Make a shared nut for the four M3 screws that clamp two arms on one side of a quadcopter; 4,000 are needed a year, two per craft, the second turned half round about the centre. Measured from the craft's centre, screws rise from below at (15.25, ±15.25) and (18.8, ±23.8) mm, each tightened to 670 N. The outer pair reach 2 mm above the seating face and must not show on top. The inner pair reach 6 mm above it, and nylon spacers with 5.5 mm hexagons screw on to them to carry a circuit board. Arms get changed after crashes, so the threads are used again and again, outdoors.

Threads decide this piece. The outer screws engage only 2 mm, four turns, so I choose aluminium 7075-T6. At about 300 MPa in shear they strip near π × 3 × 2 × 0.75 × 300 = 4.2 kN, six times the clamp force.

It is 3 mm thick. The outer screws end 1 mm below the top, and the inner ones stand 3 mm proud for the spacers. The top is flat, so the spacers seat squarely.

A strap, 4.7 mm wide at its middle, joins the two ends and starts 2 mm from the centre line, which leaves 4 mm between the pair. Round the outer threads, 7 mm eyes leave 2 mm of wall.

Profile, threads, 3.8 mm countersinks and a 0.4 mm edge chamfer are all milled from the top in one set-up. Tumbling removes the burrs, and anodising protects it outdoors.

The model, in CadQuery:

```python
"""Brace."""

import math
import cadquery as cq

M3 = 3
BRACE_T = 3
STACK = 30.5  # the standard square of flight controllers, for M3
EYE = (18.8, 23.8)  # outer clamp screw


def pair(x, y):
    return [(x, y), (-x, y)]


def four(x, y):
    return pair(x, y) + pair(x, -y)


def about_x(half):
    return half + [(x, -y, r) for x, y, r in reversed(half) if y]


STACK_HOLES = four(STACK / 2, STACK / 2)
EYE_HOLES = four(*EYE)
BRACE_HOLES = [(x, way * y) for x, y in (STACK_HOLES[0], EYE) for way in (1, -1)]
EYE_D, BRACE_BLEND, BRACE_CHAMFER, BRACE_MOUTH = 7, 2.5, 0.4, 3.8
BRACE_BACK = 2  # from the centre line
BRACE_WEB = about_x([(6.7, 9.5, 12), (19.4, 12.7, 3.3), (17.6, 23, 0), (16.2, 23, 0), (9, 12.3, 10), (BRACE_BACK, 9.3, 3)])


def outline(corners):
    """The face inside straight edges through corners (x, y, radius)."""
    points = [c[:2] for c in corners]
    sketch = cq.Sketch().polygon(points + points[:1])
    for x, y, radius in corners:
        if radius:
            sketch.reset().vertices(cq.selectors.NearestToPointSelector((x, y, 0))).fillet(radius)
    return sketch.reset()


def on_circles(centres, radius):
    """Picks the vertices at which circles meet the rest of an outline."""
    return lambda v: any(abs(math.dist((v.X, v.Y), centre) - radius) < 1e-4 for centre in centres)


plan = (
    outline(BRACE_WEB)
    .push(BRACE_HOLES[2:])
    .circle(EYE_D / 2)
    .reset()
    .clean()
    .vertices()
    .filter(on_circles(EYE_HOLES, EYE_D / 2))
    .fillet(BRACE_BLEND)
    .reset()
)

brace = (
    cq.Workplane("XY")
    .placeSketch(plan)
    .extrude(BRACE_T)
    .faces(">Z")
    .edges()
    .chamfer(BRACE_CHAMFER)
    .faces(">Z")
    .workplane(origin=(0, 0, 0))
    .pushPoints(BRACE_HOLES)
    .cskHole(M3, BRACE_MOUTH, 90)
)

result = brace
```
